A measurement board and its battery sit inside a robot's base, and they have to come out together with the connector panel. Design what carries them.

Take the panel's inner face and its two M4 threads, 72 mm apart, as datum. The board is 120 x 100 mm and lies level, its underside 1 mm below the threads. It stands on four M3 standoffs, 8 mm high, at 17 and 125 mm from the panel and 44 mm to each side of the middle. The battery, 18 mm in diameter and 68 mm long, lies crosswise in a clip. One M6 screw holds the clip in the middle, 144 mm from the panel, and the battery's axis lies 18 mm beyond the screw.

The panel's opening narrows inward to 17 mm below the threads, and everything must pass it, nuts included. The cable screens are earthed through the board's mounting holes. The load is the parts' own weight and the arm's jolts. 1,500 a year.

Board and battery need a level floor and the panel an upright face, so one sheet with one bend does it. The floor is 104 mm wide, a little more than the board, and 176 mm long, which takes in the battery behind it.

The standoffs fix the floor's height: its underside lies 11 mm below the panel's threads. That leaves 6 mm down to the edge of the opening, just enough for the M6 nut of the battery clip. The upright leg is 18 mm high, so the screw heads stay clear of the bend's inner radius of 2 mm.

I use 2 mm mild steel, laser-cut with all its holes and then bent. The board's screens find earth through its mounting holes, so the tray has to conduct. It is zinc plated and not painted.

The model, in OpenSCAD:

```openscad
// Board tray. The panel's inner face is at x = 403 and its two threads are at z = 36; z points up, and the floor runs toward -x.

$fn = 96;
eps = 0.01;

// Clearance holes
CLEAR_3 = 3.4;
CLEAR_4 = 4.5;
CLEAR_6 = 6.6;

SHEET = 2;
BASE_REAR = 403;

TRAY_HALF = 52;
TRAY_LENGTH = 176;
TRAY_FLOOR = 25;
TRAY_TOP = 43;
TRAY_BOLTS = [[-36, 36], [36, 36]];  // y, z

BOARD_AT = [332, 0];
BOARD_HOLES = [for (x = [-54, 54], y = [-44, 44]) [x, y]];
BOARD_POSTS = [for (p = BOARD_HOLES) BOARD_AT + p];
BATTERY_CLIP = [259, 0];

function arc(centre, r, start, end, steps = 24) =
    [for (i = [0:steps]) let (a = start + (end - start) * i / steps)
        centre + r * [cos(a), sin(a)]];

// Section of a sheet with one square bend, its inner radius one thickness:
// outer corner, and the lengths of the legs toward -x and up.
module angle_section(corner, along, up, t) {
    bend = corner + [-2 * t, 2 * t];
    polygon(concat(
        [corner + [-along, 0]],
        arc(bend, 2 * t, -90, 0),
        [corner + [0, up], corner + [-t, up]],
        arc(bend, t, 0, -90),
        [corner + [-along, t]]
    ));
}

// Holes through one thickness of sheet, from z = 0 up
module drill(spots, d) {
    for (p = spots)
        translate([p[0], p[1], -eps])
            cylinder(d = d, h = SHEET + 2 * eps);
}

difference() {
    rotate([90, 0, 0])
        linear_extrude(2 * TRAY_HALF, center = true)
            angle_section([BASE_REAR, TRAY_FLOOR], TRAY_LENGTH, TRAY_TOP - TRAY_FLOOR, SHEET);

    translate([BASE_REAR - SHEET, 0, 0])
        rotate([90, 0, 90])
            drill(TRAY_BOLTS, CLEAR_4);

    translate([0, 0, TRAY_FLOOR]) {
        drill(BOARD_POSTS, CLEAR_3);
        drill([BATTERY_CLIP], CLEAR_6);
    }
}
```
